- Front end of an underwater motor pod; joins pod and leg. Datum: where the propeller axis crosses the leg's axis.
- Leg: 28.3 mm tube from above, its end 50 mm up; an M6 dog screw from the front, 85 mm up. Two 5.5 mm leads come down inside it.
- Motor barrel: 88.9 mm outside, 80 mm bore, joint face 30 mm aft. It is sealed by a 75 x 2.5 mm O-ring and clocked by a 2 mm pin 42.5 mm up.
- Two M5 through-bolts from behind, 33.3 mm to either side. A brush plate with two M3 screws, 33.3 mm up and down, lies 38 mm aft.
- Front shaft bearing, 10 x 26 x 8 mm, with a 1.5 mm wave washer ahead of it; its aft face is 26 mm forward. It carries no thrust.
- A 30 mm zinc anode on the tip, with an M5 screw.
- Strikes of up to 770 N. Salt water. 60 a year.

A smooth nose that grows into an upright socket is a casting's shape. At 60 a year a sand pattern pays where a die wouldn't, so it is A356, painted, and machined wherever something fits.

The nose is half an ellipsoid, 88.9 mm across to match the barrel, cut flat 54 mm forward for the anode. The socket rises to 110 mm and is 42 mm wide there. The leg's bore is 28.6 mm, which leaves a film for glue, and it holds the leg over 60 mm. A strike bends the socket's mouth with 770 x 0.11 = 85 N m, about 15 MPa. A 22 mm hole leads the wires on into the motor room.

Behind the joint, an 8 mm spigot of 79.9 mm centres the barrel. Its O-ring groove is 76 mm across, which squeezes the 2.5 mm ring to 2 mm.

The bearing's seat is 26.01 mm, so that the outer ring can slide under the wave washer, and 9.5 mm deep to hold both. The holes for the M5 bolts have 19 mm of thread, of which the bolts fill 16, since they draw the whole pod together.

CAD program (CadQuery, mm):

```python
"""Pod nose. The origin is the brief's datum; z runs aft along the propeller axis, and y up.

LEG_LOW, LEG_SCREW_Z and PROP_Z are heights above the tip of the boat's skeg, 140 mm below the datum.
"""

import math
import cadquery as cq

H7 = 0.01
LEAD_IN = 0.6
LEG_LOW = 190
LEG_FIT = 28.6
LEG_SCREW_Z = 225
PROP_Z = 140
POD_R = 44.45
NOSE_TIP = -58
NOSE_JOINT = 30
POD_SPIGOT, POD_SPIGOT_R, GROOVE_R, GROOVE_W, GROOVE_AT = 8, 39.95, 38, 3.15, 2.4
CAVITY_R = 28.5
FRONT_SEAT = -26
FRONT_BEARING = (10, 26, 8)
WAVE_T = 1.5  # the front bearing floats; a wave washer ahead of it preloads it and the shaft's rear bearing, and carries no thrust
ANODE_SEAT = -54
ANODE_THREAD = 9.5
CLOCK_PIN, CLOCK_PIN_D, CLOCK_PIN_L = (0, 42.5), 2, 8  # clocks the barrel, whose magnets are glued in a jig located by the barrel's own pin hole, to the brushes
SOCKET_TOP, SOCKET_R, WIRE_HOLE = 110, 21, 22
POD_SCREW_R = 33.3
SHAFT_ROOM = 20


def turned(rows):
    """Revolves rows (radius, z) about z."""
    return cq.Workplane("XZ").polyline(rows).close().revolve(360, (0, 0, 0), (0, 1, 0))


def drilled(d, depth):
    """A blind hole down from the origin that ends in the drill's point."""
    return turned([(0, 0), (d / 2, 0), (d / 2, -depth), (0, -depth - 0.3 * d)])


PITCH = {3: 0.5, 5: 0.8}


def tapped(d, depth):
    """A blind thread down from the origin, drilled three pitches deeper."""
    core = d - PITCH[d]
    deep = depth + 3 * PITCH[d]
    return turned([(0, 0), (d / 2, 0), (d / 2, -depth), (core / 2, -depth), (core / 2, -deep), (0, -deep - 0.3 * core)])


NOSE_END = NOSE_JOINT + POD_SPIGOT
POD_SCREWS = [(POD_SCREW_R, 0), (-POD_SCREW_R, 0)]
PLATE_SCREWS = [(0, POD_SCREW_R), (0, -POD_SCREW_R)]
POD_THREAD, PLATE_THREAD = 19, 7
SOCKET_FLOOR = LEG_LOW - PROP_Z

# The elliptical nose, flat at the anode, and its spigot with the O-ring groove
anode_angle = math.asin(ANODE_SEAT / -NOSE_TIP)
nose = (
    cq.Workplane("XZ")
    .moveTo(0, ANODE_SEAT)
    .lineTo(POD_R * math.cos(anode_angle), ANODE_SEAT)
    .ellipseArc(POD_R, -NOSE_TIP, math.degrees(anode_angle), 0)
    .lineTo(POD_R, NOSE_JOINT)
    .lineTo(POD_SPIGOT_R, NOSE_JOINT)
    .lineTo(POD_SPIGOT_R, NOSE_JOINT + GROOVE_AT)
    .lineTo(GROOVE_R, NOSE_JOINT + GROOVE_AT)
    .lineTo(GROOVE_R, NOSE_JOINT + GROOVE_AT + GROOVE_W)
    .lineTo(POD_SPIGOT_R, NOSE_JOINT + GROOVE_AT + GROOVE_W)
    .lineTo(POD_SPIGOT_R, NOSE_END - 0.5)
    .lineTo(POD_SPIGOT_R - 0.5, NOSE_END)
    .lineTo(0, NOSE_END)
    .close()
    .revolve(360, (0, 0, 0), (0, 1, 0))
)

# The leg's socket, whose taper blends into the straights at 150 mm radius
taper = math.atan2(4, 82 - 50)
blend = 150 * math.tan(taper / 2)
dx, dy = blend * math.sin(taper), blend * math.cos(taper)
socket = (
    cq.Workplane("XY")
    .moveTo(0, 10)
    .lineTo(SOCKET_R + 4, 10)
    .lineTo(SOCKET_R + 4, 50 - blend)
    .tangentArcPoint((SOCKET_R + 4 - dx, 50 + dy), relative=False)
    .lineTo(SOCKET_R + dx, 82 - dy)
    .tangentArcPoint((SOCKET_R, 82 + blend), relative=False)
    .lineTo(SOCKET_R, SOCKET_TOP)
    .lineTo(0, SOCKET_TOP)
    .close()
    .revolve(360, (0, 0, 0), (0, 1, 0))
    .rotate((0, 0, 0), (0, 1, 0), 90)
)

# The only free-form edges are those where the socket meets the nose
part = nose.union(socket).edges("%BSPLINE").fillet(4)

part = part.cut(tapped(5, ANODE_THREAD).rotate((0, 0, 0), (1, 0, 0), 180).translate((0, 0, ANODE_SEAT)))
part = part.cut(drilled(CLOCK_PIN_D, CLOCK_PIN_L / 2 + 0.5).translate((*CLOCK_PIN, NOSE_JOINT)))

# Cavity, front bearing seat with its lead-in, and room for the shaft
bearing_r = (FRONT_BEARING[1] + H7) / 2
bearing_floor = FRONT_SEAT - FRONT_BEARING[2] - WAVE_T
part = part.cut(
    turned(
        [
            (0, NOSE_END),
            (CAVITY_R, NOSE_END),
            (CAVITY_R, FRONT_SEAT),
            (bearing_r + LEAD_IN, FRONT_SEAT),
            (bearing_r, FRONT_SEAT - LEAD_IN),
            (bearing_r, bearing_floor),
            (SHAFT_ROOM / 2, bearing_floor),
            (SHAFT_ROOM / 2, bearing_floor - 1),
            (0, bearing_floor - 1),
        ]
    )
)

# Leg bore with its lead-in, and the wire hole below it
leg_bore = (
    cq.Workplane("XY")
    .polyline(
        [
            (0, SOCKET_TOP),
            (LEG_FIT / 2 + LEAD_IN, SOCKET_TOP),
            (LEG_FIT / 2, SOCKET_TOP - LEAD_IN),
            (LEG_FIT / 2, SOCKET_FLOOR),
            (WIRE_HOLE / 2, SOCKET_FLOOR),
            (WIRE_HOLE / 2, 0),
            (0, 0),
        ]
    )
    .close()
    .revolve(360, (0, 0, 0), (0, 1, 0))
)
part = part.cut(leg_bore)

for at in POD_SCREWS:
    part = part.cut(tapped(5, POD_THREAD).translate((*at, NOSE_END)))
for at in PLATE_SCREWS:
    part = part.cut(tapped(3, PLATE_THREAD).translate((*at, NOSE_END)))

leg_screw = cq.Workplane("XY", origin=(0, LEG_SCREW_Z - PROP_Z, 0)).circle(6 / 2).extrude(-30)
part = part.cut(leg_screw)

result = part
```
